- Job: seal the lid of an outdoor robot's electronics tub to IP55.
- Datum: centre of the tub's rim, x across, y along.
- Below: a flat steel flange, 450 x 940 mm outside and 32 mm wide. Its outer edge is rounded by up to 5 mm.
- Above: a flat aluminium lid, 2.5 mm thick, the same size outside.
- Eighteen M6 screws: x = ±206 at y = -430, -275, -155, -12, 115, 260 and 400; and x = ±60 at y = ±451.
- Each screw clamps a steel ring, 12 mm outside and 2 mm thick, that stands on the flange and sets the gap.
- The lid comes off now and then for service.
- 120 a year.

The rings hold lid and flange 2 mm apart, so the seal must fill that gap with some squeeze left. Closed-cell foam 3 mm thick is pressed by a third. It takes up hardly any water, and the screws clamp metal instead of foam.

The ring is cut by laser from sheet in one piece, so no joint can leak. It measures 440 x 930 mm outside, which keeps it on the flat inside the flange's rounded edge. Inside it ends flush with the flange at 386 x 876 mm. That gives a band 27 mm wide.

Eighteen 12 mm holes take the spacer rings. They leave 7 mm of foam on the dry side and 8 mm on the wet side, so the seal runs unbroken past every screw.

The model, in CadQuery:

```python
"""Lid gasket."""

import cadquery as cq

SIDES = (1, -1)
SHEET = 2.5
TUB_W = 450
TUB_L = 940
TUB_FLANGE = 32
GASKET_T = 3
STOP_RING = (12, 6.4)
LID_SCREW_IN = 19
FOOT_Y = (-430, -12, 400)
FRAME_BOLTS = [(s * (TUB_W / 2 - LID_SCREW_IN), y) for y in FOOT_Y for s in SIDES]
LID_SIDE_SCREWS = [(s * (TUB_W / 2 - LID_SCREW_IN), y) for y in (-275, -155, 115, 260) for s in SIDES]
LID_END_X = 60
LID_END_SCREWS = [(s * LID_END_X, e * (TUB_L / 2 - LID_SCREW_IN)) for e in SIDES for s in SIDES]
LID_SCREWS = LID_SIDE_SCREWS + LID_END_SCREWS

outer = (TUB_W - 4 * SHEET, TUB_L - 4 * SHEET)
inner = (TUB_W - 2 * TUB_FLANGE, TUB_L - 2 * TUB_FLANGE)
screws = FRAME_BOLTS + LID_SCREWS

opening = cq.Workplane("XY").rect(*inner).extrude(GASKET_T).edges("|Z").fillet(4)

seal = (
    cq.Workplane("XY")
    .rect(*outer)
    .extrude(GASKET_T)
    .edges("|Z")
    .fillet(6)
    .cut(opening)
    .faces(">Z")
    .workplane(origin=(0, 0, 0))
    .pushPoints(screws)
    .hole(STOP_RING[0])
)

result = seal
```
